A steering servo for off-road model cars must be IP67, and its output shaft is the one place where something moves through the case. Design the seal there. Heights are from the upper face of the output's ball bearing.

- Shaft: ground and nickel-plated, 5.99 mm, full size up to 1.0 mm high.
- It swings 90 degrees each way at up to 730 degrees a second.
- Housing: a pocket 11.8 mm across from 0 to 0.8 mm, then an opening of 9.3 mm up to the outer face at 1.2 mm, where its edge is chamfered 0.35 mm.
- The seal goes in from the bearing's side, before the bearing.
- The bearing's inner ring, 7.7 mm across, turns with the shaft and must run free.
- Grease inside; water, mud and grit outside.

With only 1.2 mm of height, a spring-loaded shaft seal has no room. The shaft's surface moves at just 12.7 x 0.003 = 0.04 m/s, so a plain rubber lip will do. NBR stands the grease and the water.

The flange is 0.8 mm thick and 12.1 mm across, 0.3 mm over its pocket, so it seals at its rim. The bearing then shuts it in. A 9.3 mm neck brings the seal level with the outer face, so that little more than the opening's chamfer is left for mud to lie in.

The lip is 5.7 mm across on a 5.99 mm shaft, a squeeze of about 0.15 mm a side. It touches only between about 0.3 and 1.0 mm, on the full diameter of the shaft, and tapers away above and below to keep friction down.

Underneath, the middle is relieved by 0.15 mm out to 8.4 mm across, clear of the turning inner ring. The mould has two plates and parts on top of the flange.

The part in build123d (millimetres):

```python
"""Output seal. Its flange is squeezed in the boss and its lip on the journal; its underside clears the bearing's inner ring."""

from collections import namedtuple
from build123d import *

Bearing = namedtuple("Bearing", "bore outer width")
BEARING = Bearing(6, 13, 3.5)  # size 686, right under the seal
SEAL_WAY_D = 9.3
SEAL_SEAT_D = 11.8
SEAL_SEAT_H = 0.8
SEAL_H, SEAL_LIP, SEAL_RELIEF, SEAL_SQUEEZE = 1.2, (0.5, SEAL_SEAT_H), 0.15, 0.15

lip, rim, flange = BEARING.bore / 2 - SEAL_SQUEEZE, SEAL_WAY_D / 2, SEAL_SEAT_D / 2 + SEAL_SQUEEZE
heel = lip + 2 * SEAL_SQUEEZE
with BuildPart() as seal:
    with BuildSketch(Plane.XZ):
        Polygon((rim - 2 * SEAL_RELIEF, 0), (flange, 0), (flange, SEAL_SEAT_H), (rim, SEAL_SEAT_H), (rim, SEAL_H), (heel, SEAL_H),
                (lip, SEAL_LIP[1]), (lip, SEAL_LIP[0]), (heel, SEAL_RELIEF), (rim - 3 * SEAL_RELIEF, SEAL_RELIEF), align=None)
    revolve(axis=Axis.Z)

result = seal.part
```
